Design the cylinder and frame of a portable crimping press. Datum: centre of the underside, z up, conductor along y, mm.
- A 103.94 ram, 111 long, its foot chamfered 7, rests at z 26 and rises 32 at 700 bar (595 kN; proof 875 bar). Its seal lies 11 to 18.6 above its foot. Beyond y ±28, guide plates on it span 87 in x.
- The die holder enters from above and turns 90°. Its 112.5 lugs push up on shoulders starting at radius 52: z 216, sloping 20°, and z 197, sloping 30°. The lugs reach down to z 183; guide plates under them sweep radius 55.2 down to z 179.
- The cap rests at z 230, its skirts 148.4 inside. Its 6 thick catch drops 5 at x ±72.
- Below: M8 at (-15, ±53), (-47, 0), (28, ±13.5); 4 mm pins at (5, ±53), (-27, 0); oil at (34, 0); a central M8 spring screw.
- Handle blocks: M8 at x 63.2, z 18 and x 73.2, z 169.
400 a year, used outdoors.

Pressure and tension both run through this piece, so it is one solid: 42CrMo4 bar, turned, milled, hardened to 42 HRC and ground. At 400 a year forging dies would not pay.

The barrel is 128 mm outside a 104 mm bore. Its thinnest ring is at the lower handle block's seat, where the hoop stress is 70 × (63.2² + 52.2²) / (63.2² − 52.2²), about 370 MPa. The 26 mm floor meets the bore in a 7 mm radius.

Above the barrel, an 88 mm window leaves two uprights, 84 mm wide. Each carries 297 kN; at the lower groove about 1,440 mm² remain, so the mean is 206 MPa. The grooves' corners have 4 and 5 mm radii, because the peaks lie there.

The bore is opened by 1 mm a side next to the window's corners, so they don't cut the seal on its way in. Both uprights have a notch and ramps for the catch, so the cap locks either way round.

The model, in CadQuery:

```python
"""Body."""

from math import radians, tan
import cadquery as cq

EDGE, CHAMFER = 0.5, 1
BARREL_D, YOKE_D, BODY_H = 128, 148, 230
BARREL_H, CONE_H, LEDGE_H = 75, 10, 90.5
UPRIGHT_W, BLEND_R, WINDOW_W, WINDOW_R = 84, 16, 88, 22
TOP_CHAMFER, RIM_CHAMFER = 2, 2
BORE, FLOOR_T, LEAD_IN = 104, 26, (1, 3)
RELIEF_D, RELIEF_H, FLOOR_R = 104.4, 8, 7  # run-out of the bore, and its corner with the floor
OIL_D, OIL_X, ANCHOR_HOLE = 5, 34, 8.5
CAP_RAMP = (4, 1)  # on the uprights' inner edges, so that the cap turns onto them
NOTCH_X, NOTCH_DEPTH, NOTCH_R, TAIL_RAMP = 70, 6, 2, ((56, 42), (69, 27))  # on both uprights: the cap's catch rides up a ramp and drops into a notch
LOCK = [(216, 20, 117, 4, 98), (197, 30, 116, 5, 100)]
ROOT_W = 5
SILL_H, SILL_L, SILL_R = 170, 12, 12  # run-out of the lower groove
PIN_L = 20
FORK_W = 6.4
LEG_H = 52
LEG_Y, THIRD_LEG_X = 53, -32
LEG_PLACES = [(0, -LEG_Y), (0, LEG_Y), (THIRD_LEG_X, 0)]
LEG_SCREW_X = -15
LEG_PIN_X = 5
PIN_D = 4
PORT_SCREWS = [(28, -13.5), (28, 13.5)]
ROD_Z = (88.5, 202.5)
BLOCK_T = 12
BLOCK_L = 40
BLOCK_END = 11.5
BLOCK_PITCH = 18.5
PAD_DEPTH, PAD_L = 0.8, BLOCK_L + 2
PAD_TAPPED, PAD_DRILLED = 10, 12  # short, to keep clear of the cylinder's corner
PITCH = {4: 0.7, 6: 1, 8: 1.25}
CORE = {4: 3.3, 6: 5, 8: 6.8}
TAPPED = {4: 8, 6: 11.5, 8: 13}
DRILLED = {d: TAPPED[d] + 2 * PITCH[d] for d in TAPPED}
BASE_SCREWS = [(x + LEG_SCREW_X, y) for x, y in LEG_PLACES] + PORT_SCREWS
BASE_PINS = [(x + LEG_PIN_X, y) for x, y in LEG_PLACES]
PAD_X = (BARREL_D / 2 - PAD_DEPTH, YOKE_D / 2 - PAD_DEPTH)
PAD_H = (ROD_Z[0] + BLOCK_END - BLOCK_L / 2 - LEG_H, ROD_Z[1] - BLOCK_END + BLOCK_L / 2 - LEG_H)
PAD_SCREW_H = (ROD_Z[0] - BLOCK_PITCH - LEG_H, ROD_Z[1] + BLOCK_PITCH - LEG_H)


def turned(*profile):
    """A turned piece, from the (radius, height) points of its half section; a third number rounds that corner."""
    points = [corner[:2] for corner in profile]
    section = cq.Sketch().polygon([*points, points[0]])
    for r, z, radius in [corner for corner in profile if len(corner) == 3]:
        section = section.vertices(cq.NearestToPointSelector((r, z, 0))).fillet(radius).reset()
    return cq.Workplane("XZ").placeSketch(section).revolve(360, (0, 0, 0), (0, 1, 0))


def point(d, angle=140):
    """The length of a drill's point."""
    return d / 2 / tan(radians(angle / 2))


def blind(d, depth, angle=140):
    return turned((0, 0), (d / 2, 0), (d / 2, -depth), (0, -depth - point(d, angle)))


def tapped(d, depth, core, drilled, angle=140):
    return turned((0, 0), (d / 2, 0), (d / 2, -depth), (core / 2, -depth), (core / 2, -drilled), (0, -drilled - point(core, angle)))


def metric(d, angle=140):
    return tapped(d, TAPPED[d], CORE[d], DRILLED[d], angle)


def flank(r, height, slope):
    """The height of a shoulder at this radius."""
    return height - (r - BORE / 2) * tan(radians(slope))


def body_outside():
    barrel, yoke = BARREL_D / 2, YOKE_D / 2
    return [(0, 0), (barrel - CHAMFER, 0), (barrel, CHAMFER), (barrel, BARREL_H), (yoke, BARREL_H + CONE_H), (yoke, BODY_H - RIM_CHAMFER), (yoke - RIM_CHAMFER, BODY_H)]


def body_grooves():
    """From the uprights' top down past both shoulders."""
    r, profile = BORE / 2, [(BORE / 2 + EDGE, BODY_H), (BORE / 2, BODY_H - CHAMFER)]
    for height, slope, d, radius, _ in LOCK:
        root = flank(d / 2, height, slope)
        profile += [(r, height), (d / 2, root, radius), (d / 2, root - ROOT_W, radius), (r, root - ROOT_W - d / 2 + r)]
    return [*profile[:-2], (d / 2, SILL_H + SILL_L, SILL_R), (r, SILL_H)]


def body_bore():
    """From there to the floor; it is eased beside the window's corners, so that they don't cut the seal on its way in."""
    r, mouth, relief, lead = BORE / 2, BORE / 2 + LEAD_IN[0], RELIEF_D / 2, LEAD_IN[1]
    return [(r, LEDGE_H + WINDOW_R + lead), (mouth, LEDGE_H + WINDOW_R), (mouth, LEDGE_H), (r, LEDGE_H - lead),
            (r, FLOOR_T + RELIEF_H + CHAMFER), (relief, FLOOR_T + RELIEF_H), (relief, FLOOR_T, FLOOR_R), (0, FLOOR_T)]


m8 = metric(8).rotate((0, 0, 0), (1, 0, 0), 180)
pad_hole = tapped(8, PAD_TAPPED, CORE[8], PAD_DRILLED).rotate((0, 0, 0), (0, 1, 0), 90)
pin_hole = blind(PIN_D, PIN_L / 2 + CHAMFER).rotate((0, 0, 0), (1, 0, 0), 180)
(run, drop), (foot, crest) = CAP_RAMP, TAIL_RAMP

body = turned(*body_outside(), *body_grooves(), *body_bore())

# window
window = (
    cq.Workplane("XY")
    .box(WINDOW_W, 2 * YOKE_D, BODY_H, centered=(True, True, False))
    .edges("|Y")
    .fillet(WINDOW_R)
    .translate((0, 0, LEDGE_H))
)
cap_ramps = (
    cq.Workplane("XZ")
    .polyline([
        (-WINDOW_W / 2, BODY_H - drop),
        (WINDOW_W / 2, BODY_H - drop),
        (WINDOW_W / 2 + run, BODY_H),
        (-WINDOW_W / 2 - run, BODY_H),
    ])
    .close()
    .extrude(YOKE_D, both=True)
)
body = body.cut(window).cut(cap_ramps)

# flats, blended into the ledge and chamfered at the top
flat = (
    cq.Workplane("XY")
    .box(2 * YOKE_D, YOKE_D, BODY_H, centered=(True, False, False))
    .edges("|X")
    .fillet(BLEND_R)
    .translate((0, UPRIGHT_W / 2, LEDGE_H))
)
top_chamfer = (
    cq.Workplane("YZ")
    .center(UPRIGHT_W / 2, BODY_H)
    .polygon(4, 2 * TOP_CHAMFER)
    .extrude(YOKE_D, both=True)
)
for tool in (flat, top_chamfer):
    body = body.cut(tool).cut(tool.mirror("XZ"))

# notches and ramps for the cap's catch
notch = (
    cq.Workplane("XY")
    .box(2 * FORK_W, FORK_W, NOTCH_DEPTH, centered=(False, True, False))
    .edges("|Z")
    .fillet(NOTCH_R)
    .translate((NOTCH_X, 0, BODY_H - NOTCH_DEPTH))
)
tail_ramp = (
    cq.Workplane("XY", origin=(0, 0, BODY_H))
    .polyline([foot, crest, (crest[0], foot[1])])
    .close()
    .extrude(-NOTCH_DEPTH)
)
for tool in (notch, tail_ramp, tail_ramp.mirror("XZ")):
    body = body.cut(tool).cut(tool.mirror("YZ"))

# seats of the side handle
for x, height, screw in zip(PAD_X, PAD_H, PAD_SCREW_H):
    seat = cq.Workplane("XY").box(BLOCK_T, BLOCK_L, PAD_L, centered=(False, True, True))
    body = body.cut(seat.translate((x, 0, height))).cut(pad_hole.translate((x, 0, screw)))

for x, y in BASE_SCREWS:
    body = body.cut(m8.translate((x, y, 0)))
for x, y in BASE_PINS:
    body = body.cut(pin_hole.translate((x, y, 0)))

floor_holes = (
    cq.Workplane("XY")
    .circle(ANCHOR_HOLE / 2)
    .moveTo(OIL_X, 0)
    .circle(OIL_D / 2)
    .extrude(FLOOR_T)
)
body = body.cut(floor_holes)

result = body
```
